In a parallel gripper this link drives one finger. It turns on a Ø4 pin, our datum, between body pads 14.4 mm apart, and carries a worm wheel, Ø29.1 × 6, that is keyed by a Ø3 dowel 8 mm out. At 55 mm a second Ø4 pin carries the finger's holder, an arm 6 mm thick and 11 wide that comes within 39° of the link when the gripper shuts. Both pins are to be held fast in the link. A crank runs parallel to it; when shut, their lines are only 13.3 mm apart, and the crank's eyes are 12 mm wide. The wheel brings up to 2 N m, and the finger pulls or pushes with up to 260 N. Production is 2,000 a year.

Both neighbours are 6 mm thick and want a pin held on both sides, so each end becomes a fork. I mill the link from 6061-T6, with outline, forks and pin holes in one set-up, since the 55 mm must match the crank's. It is then black anodised.

At 14 mm thick it runs with 0.2 mm on each side of the pads. The slots are 6.2 wide, which leaves two cheeks of 3.9 mm. The link is 11 mm wide, and so passes the crank's eyes by 1.8 mm when shut.

The web between the forks runs from 15.5 to 36 mm. Its one end clears the wheel's teeth by 1 mm, the other the holder's arm by about 2. The pin holes are 3.98 and 2.98, for a press fit. At a pin hole, 260 N gives only 5 MPa. The wheel's 2 N m bends the link most at the dowel hole, by 11 MPa, or about 15 MPa together with the pull. That is still little for 6061-T6, so stiffness and room settle the shape.

The model, in CadQuery:

```python
"""Inner link."""

import cadquery as cq

LINK_L = 55
LINK_W = 12
LINK_T = 14
FORK_W = 6.2
LINK_WEB = (15.5, 36)
PIVOT_D = 4
WHEEL_DOWEL_R = 8


def inner_link_outline():
    return cq.Workplane("XY").center(LINK_L / 2, 0).slot2D(LINK_L + LINK_W - 1, LINK_W - 1)


# forks for wheel and carrier
forks = (
    cq.Workplane("XY")
    .pushPoints([(LINK_WEB[0] - LINK_L / 2, 0), (LINK_WEB[1] + LINK_L / 2, 0)])
    .box(LINK_L, LINK_W, FORK_W)
)

link = (
    inner_link_outline()
    .extrude(LINK_T / 2, both=True)
    .cut(forks)
    .faces(">Z")
    .workplane(origin=(0, 0, 0))
    .pushPoints([(0, 0), (LINK_L, 0)])
    .hole(PIVOT_D - 0.02)
    .faces(">Z")
    .workplane(origin=(0, 0, 0))
    .pushPoints([(WHEEL_DOWEL_R, 0)])
    .hole(2.98)
)

result = link
```
